The air inlet of a motor's blower has to carry the blower and keep fingers out. Stations run rearward from the shroud's rear edge.
- Shroud: round inside, 248.6 mm across at its edge; four M5 screws enter radially 10 mm ahead of it, at 30°, 150°, 210° and 330°.
- Blower motor: about 1.8 kg with its impeller, hung from a flange 91 mm across whose rear face is at 25.2 mm, on a 0.8 mm gasket. Pilot 71.5 by 3 mm; three M4 on an 80 mm circle at 90°, 210° and 330°.
- Impeller: 242 mm across; the blades end 24 mm ahead of the edge.
- Blower's supply socket: on the rear, two M3 screws 30 mm apart, leads between them; wired inside, in a closed space.
- 350 m³/h passes inward; a 12 mm test finger must not.
- The machine bed lies 132 mm below the axis.
- 3,000 a year.

Guard, motor mount and wiring box can be one die casting, which pays at 3,000 a year. A380 fills the thin rings.

The hub is a cup 90 mm across with 3.5 mm walls. Its closed rear takes the supply socket, with a 14 mm hole for the leads, and the blower's flange closes the front. Three bosses inside are tapped M4; the pilot fits between them and centres the impeller.

Five rings at a pitch of about 13 mm leave gaps under 11 mm at their narrowest, which stops the finger. Six spokes carry them to the rim. Rings and spokes fall away from hub to rim on a cone, which is also the die's parting surface, so no slides are needed there.

A skirt 248.2 mm across and 18 mm long slips into the shroud and stays 6 mm behind the blades. Four bosses in it take the radial screws. The rim is 259 mm across, clear of the bed.

The part in FreeCAD (millimetres):

```python
"""Grille."""

import math

import FreeCAD as App
import Part
from FreeCAD import Vector

TAP_DRILL = {3: 2.5, 4: 3.3, 5: 4.2, 6: 5.0, 8: 6.8, 10: 8.5, 16: 14.0}
RIM_R, RIM_IN_R, RIM_H, SKIRT_R, SKIRT_L = 129.5, 119, 7, 124.1, 18
GRILLE_HUB_R, GRILLE_H, GRILLE_DEPTH, GRILLE_WALL = 45, 39, 13, 3.5
GRILLE_RINGS = (58, 71, 84, 97, 109)
SPOKES_AT = (30, 90, 150, 210, 270, 330)
RIM_SCREW_AT = (30, 150, 210, 330)
RIM_SCREW_Z = -10
RIM_BOSS_R, RIM_BOSS_W = 116, 11
BLOWER_SCREW_R, BLOWER_SCREW_AT, BLOWER_THREAD = 40, (90, 210, 330), (8.5, 10)
FAN_SOCKET_TURN, FAN_SOCKET_OFF, FAN_SOCKET_SCREW, FAN_SOCKET_HOLE = -30, 26, 15, 14

ORIGIN, X_AXIS, Z_AXIS = Vector(0, 0, 0), Vector(1, 0, 0), Vector(0, 0, 1)


def polar(r, degrees):
    return r * math.cos(math.radians(degrees)), r * math.sin(math.radians(degrees))


def ring_of(r, angles, z=0):
    return [Vector(*polar(r, a), z) for a in angles]


def lean(length, degrees):
    return length * math.tan(math.radians(degrees))


def revolved(points):
    """Half a section, as (radius, z), revolved about z."""
    corners = [Vector(r, 0, z) for r, z in points]
    return Part.Face(Part.makePolygon(corners + corners[:1])).revolve(ORIGIN, Z_AXIS, 360)


def rounded_rectangle(centre, length, width, radius):
    x, y = length / 2 - radius, width / 2 - radius
    arcs = [Part.makeCircle(radius, centre + Vector(*corner, 0), Z_AXIS, start, start + 90)
            for corner, start in (((x, y), 0), ((-x, y), 90), ((-x, -y), 180), ((x, -y), 270))]
    edges = []
    for i, arc in enumerate(arcs):
        edges += [Part.makeLine(arcs[i - 1].Vertexes[-1].Point, arc.Vertexes[0].Point), arc]
    return Part.Wire(edges)


def tapped_hole(d, depth, drilled):
    """A thread of that depth in a drilled hole with its point, from z = 0 downward."""
    core = TAP_DRILL[d] / 2
    return revolved([(0, 0), (d / 2, 0), (d / 2, -depth), (core, -depth), (core, -drilled), (0, -drilled - lean(core, 31))])


GRILLE_PARTING = [(0, GRILLE_H - GRILLE_DEPTH), (GRILLE_HUB_R + 2, GRILLE_H - GRILLE_DEPTH), (RIM_BOSS_R - 1, 0)]


def grille_top(r):
    return GRILLE_H - (r - GRILLE_HUB_R) * (GRILLE_H - GRILLE_DEPTH) / (RIM_IN_R - GRILLE_HUB_R - 2)


def spoke_section(r, top, half):
    points = [(-half - 0.7, top - GRILLE_DEPTH - 2), (half + 0.7, top - GRILLE_DEPTH - 2), (half, top - 0.6 * half), (0.4 * half, top), (-0.4 * half, top), (-half, top - 0.6 * half)]
    corners = [Vector(r, y, z) for y, z in points]
    return Part.makePolygon(corners + corners[:1])


def grille_casting():
    """Rings, spokes and hub stand on a cone, which is the parting."""
    seat, hub_in = GRILLE_H - GRILLE_DEPTH, GRILLE_HUB_R - GRILLE_WALL
    casting = revolved([(0, seat - 2), (GRILLE_HUB_R + 0.8, seat - 2), (GRILLE_HUB_R, GRILLE_H - 1), (GRILLE_HUB_R - 1, GRILLE_H), (0, GRILLE_H)])
    web = []
    for r in GRILLE_RINGS:
        top = grille_top(r)
        web.append(revolved([(r - 1.6, top - GRILLE_DEPTH - 2), (r + 1.6, top - GRILLE_DEPTH - 2), (r + 1, top - 0.5), (r + 0.5, top), (r - 0.5, top), (r - 1, top - 0.5)]))
    for angle in SPOKES_AT:
        half = 3 if angle == 90 else 1.4
        spoke = Part.makeLoft([spoke_section(GRILLE_HUB_R - 2, GRILLE_H - 1.5, half), spoke_section(RIM_IN_R + 1.5, RIM_H - 0.5, half)], True)
        web.append(spoke.rotated(ORIGIN, Z_AXIS, angle))
    casting = casting.multiFuse(web).removeSplitter()
    casting = casting.cut(revolved([*GRILLE_PARTING, (RIM_R + 5, 0), (RIM_R + 5, -30), (0, -30)]))
    rim = revolved([(RIM_IN_R, 0), (RIM_IN_R + 0.6, -SKIRT_L), (SKIRT_R - 1.2, -SKIRT_L), (SKIRT_R - 0.2, 2 - SKIRT_L), (SKIRT_R, 0), (RIM_R, 0),
                    (RIM_R - 0.2, RIM_H - 2.5), (RIM_R - 1.5, RIM_H - 1.2), (RIM_IN_R + 1, RIM_H), (RIM_IN_R + 0.3, RIM_H - 0.7)])
    casting = casting.fuse(rim).removeSplitter()
    draft = lean(SKIRT_L - 1, 2)
    boss = Part.makeLoft([rounded_rectangle(Vector(RIM_BOSS_R + 3, 0, 0), 6, RIM_BOSS_W, 2),
                          rounded_rectangle(Vector(RIM_BOSS_R + 3, 0, 1 - SKIRT_L), 6 - 2 * draft, RIM_BOSS_W - 2 * draft, 2 - draft)], True, True)
    casting = casting.multiFuse([boss.rotated(ORIGIN, Z_AXIS, angle) for angle in RIM_SCREW_AT]).removeSplitter()
    casting = casting.cut(revolved([(0, seat), (hub_in + 0.5, seat), (hub_in, GRILLE_H - 5), (hub_in - 1, GRILLE_H - 4), (0, GRILLE_H - 4)]))
    height = GRILLE_DEPTH - 4
    bosses = [Part.makeCone(4.5 - lean(height, 3), 4.5, height, p) for p in ring_of(BLOWER_SCREW_R, BLOWER_SCREW_AT, seat)]
    return casting.multiFuse(bosses).removeSplitter()


FAN_SOCKET_AT = Vector(*polar(FAN_SOCKET_OFF, FAN_SOCKET_TURN - 90), GRILLE_H)
FAN_SOCKET_SCREWS = [FAN_SOCKET_AT + p for p in ring_of(FAN_SOCKET_SCREW, (FAN_SOCKET_TURN, FAN_SOCKET_TURN + 180))]

grille = grille_casting()
holes = [Part.makeCylinder(2.5, 11, Vector(*polar(SKIRT_R + 1, a), RIM_SCREW_Z), Vector(*polar(-1, a), 0)) for a in RIM_SCREW_AT]
thread = tapped_hole(4, *BLOWER_THREAD).rotated(ORIGIN, X_AXIS, 180)
holes += [thread.translated(p) for p in ring_of(BLOWER_SCREW_R, BLOWER_SCREW_AT, GRILLE_H - GRILLE_DEPTH)]
holes.append(Part.makeCylinder(FAN_SOCKET_HOLE / 2, 6, FAN_SOCKET_AT, -Z_AXIS))
holes += [Part.makeCylinder(1.5, 6, p, -Z_AXIS) for p in FAN_SOCKET_SCREWS]

result = grille.cut(holes).removeSplitter()
Part.show(result)
```
